This piece closes the top of a welding robot's floor stand and carries the robot. Take the stand's upright centre line as datum.

Below is a square tube of mild steel, 300 mm outside with 6 mm walls. It must end up as one rigid body with your piece. Above stands the robot's cast foot, about 314 × 294 mm. Its four M16 bolts lie on a 250 mm square, and reach 16 mm below the foot.

When the arm starts or stops at full stretch it tips the foot with up to 2 kN m, about either side and in both directions. The stand lives in a welding shop, with dust and spatter. We build 2,000 a year.

The bolts bring the load, so I start there. 2 kN m across 250 mm, shared by two bolts, pulls each with 4 kN.

The bolts reach 16 mm below the foot, so the plate is 16 mm thick and tapped right through. That gives one diameter of thread, and no nuts are needed inside the tube.

Each bolt lies 19 mm inside the tube's wall. A 60 mm wide strip there sees 4,000 × 19 / (60 × 16² / 6) = 30 MPa, which mild steel S235 bears easily. S235 also welds well to the tube.

The plate is 380 mm square. It holds the whole foot and leaves a 40 mm ledge round the tube, with room for a fillet weld on all four sides. The corners have a 5 mm radius. A laser cuts the outline, and the four holes are then drilled and tapped.

The model, in FreeCAD:

```python
"""Top plate."""

import FreeCAD as App
import Part
from FreeCAD import Vector


def grid(us, vs):
    return [(u, v) for u in us for v in vs]


STAND_PLATE = 16
TOP_PLATE = 380
FOOT_BOLTS = grid((-125, 125), (-125, 125))

plate = Part.makeBox(TOP_PLATE, TOP_PLATE, STAND_PLATE, Vector(-TOP_PLATE / 2, -TOP_PLATE / 2, 0))
corners = [e for e in plate.Edges if e.BoundBox.ZLength > STAND_PLATE / 2]
plate = plate.makeFillet(5, corners)

# M16 threads, right through the plate
holes = [Part.makeCylinder(16 / 2, STAND_PLATE + 2, Vector(u, v, -1)) for u, v in FOOT_BOLTS]
plate = plate.cut(holes)

result = plate
Part.show(result)
```
